- Job: passes a belt pulley's torque to a scrubbing brush, 3.5 N m at peak and 1,000 rpm.
- Positions are along the axis from the outer face of the bearing pair; plus is toward the pulley.
- Two bearings, bore 12, fill 0 to -16. A clip DIN 6799 10 is to hold them at the outer face.
- A shaft seal for 15 mm runs between -18 and -25.
- The brush slips on from the far side. Its bore is 15.2 mm and ends at -46.3, and a slot 4.2 mm wide and 29 mm long crosses it, open toward the bearings. The brush floats 2 mm endways, and comes off by hand.
- Pulley: bore 12, from 6 to 23, with an M4 set screw at 19.5. The belt pulls 153 N at 11.
- Dirty water on the brush side.
- 2,000 a year.

Water and a rubbing seal call for stainless steel, and 303 turns well. Bearing seats and seal land are cut in one chucking, so they run true to each other.

The seal sets the inner part at 15 mm. The step down to 12 mm at -16 is the bearings' shoulder, and a groove just past 0 takes the clip. The pulley's seat is 11.98 mm, so it slides on, and a flat 7 mm long under the set screw keeps the screw's burr off that seat.

The brush must pull off by hand, so torque goes through a 4 mm cross pin at -37, in the brush's open slot. Each end of the pin shears with 3.5 / 0.015 = 233 N, about 19 MPa. The shaft is thinnest at the clip groove, 10 mm. There the belt bends it with 153 × 10.9 = 1.7 N m, or 17 MPa, and the torque adds 18 MPa of shear.

It ends at -44, just clear of the bottom of the brush's bore when the brush floats toward the bearings.

The part in build123d (millimetres):

```python
"""Spindle."""

from math import radians, sin, tan
from build123d import *

DRAFT = 1
BEARING_BORE = 12
BEARING_W = 8
SEAL_BORE = 15
CLIP_D, CLIP_GROOVE = 10, (0.1, 1.4)  # for DIN 6799 10, from the bearing's face
DOG_PIN, DOG_D, SPINDLE_L = 37, 4, (44, 23)  # the pin's distance from the bearings' outer face, toward the brush; its diameter; the shaft's reach from that face toward brush and pulley
PULLEY_SEAT, SPINDLE_FLAT, FLAT_L = 11.98, 5, 7
CUT = Mode.SUBTRACT


def at_x(x):
    return Plane.YZ.offset(x)


def at_z(z):
    return Plane.XY.offset(z)


def taper(depth, angle=DRAFT):
    return depth * tan(radians(angle))


def outline(*corners):
    """A face from its corners (u, v) or (u, v, radius)."""
    points, edges, ends = [Vector(c[0], c[1]) for c in corners], [], []
    for k, (p, c) in enumerate(zip(points, corners)):
        back, on = (points[k - 1] - p).normalized(), (points[(k + 1) % len(points)] - p).normalized()
        half, r = radians(back.get_angle(on)) / 2, c[2] if len(c) > 2 else 0
        ends.append((p + back * (r / tan(half)), p + on * (r / tan(half)), p + (back + on).normalized() * (r / sin(half) - r), r))
    for k, (a, b, middle, r) in enumerate(ends):
        if (a - ends[k - 1][1]).length > 1e-6:
            edges.append(Edge.make_line(ends[k - 1][1], a))
        if r:
            edges.append(Edge.make_three_point_arc(a, middle, b))
    face = Face(Wire(edges))
    return face if face.normal_at().Z > 0 else -face


def rect(u0, u1, v0, v1, r=0, r1=None):
    """A rectangle with corner radius r at v0 and r1 at v1."""
    r1 = r if r1 is None else r1
    return outline((u0, v0, r), (u1, v0, r), (u1, v1, r1), (u0, v1, r1))


def rod(plane, at, d, depth, angle=0):
    start = Plane(plane.from_local_coords((*at, 0)), x_dir=plane.x_dir, z_dir=plane.z_dir * (1 if depth > 0 else -1))
    if angle:
        return Solid.make_cone(d / 2, d / 2 - taper(abs(depth), angle), abs(depth), start)
    return Solid.make_cylinder(d / 2, abs(depth), start)


def holes(plane, points, d, depth, angle=0):
    add([rod(plane, p, d, depth, angle) for p in points], mode=CUT)


def half_section(*profile, plane=Plane.XY):
    """The sketch of a round piece about the plane's normal, from (diameter, distance) pairs."""
    return plane * (Plane.XZ * outline(*((p[0] / 2, *p[1:]) for p in profile)))


def grooved(d, root, start, end):
    return [(d, start), (root, start), (root, end), (d, end)]


inner, outer = SPINDLE_L
with BuildPart() as spindle:
    revolve(half_section((0, -inner), (SEAL_BORE - 2, -inner), (SEAL_BORE, 1 - inner), (SEAL_BORE, -2 * BEARING_W),
                         (BEARING_BORE, -2 * BEARING_W),
                         *grooved(BEARING_BORE, CLIP_D, *CLIP_GROOVE)[:3], (PULLEY_SEAT, CLIP_GROOVE[1]), (PULLEY_SEAT, outer - 0.6),
                         (PULLEY_SEAT - 1.2, outer), (0, outer)), Axis.Z)
    extrude(at_z(outer) * rect(SPINDLE_FLAT, 10, -10, 10), -FLAT_L, mode=CUT)
    holes(at_x(-10), [(0, -DOG_PIN)], DOG_D, 20)

result = spindle.part
```
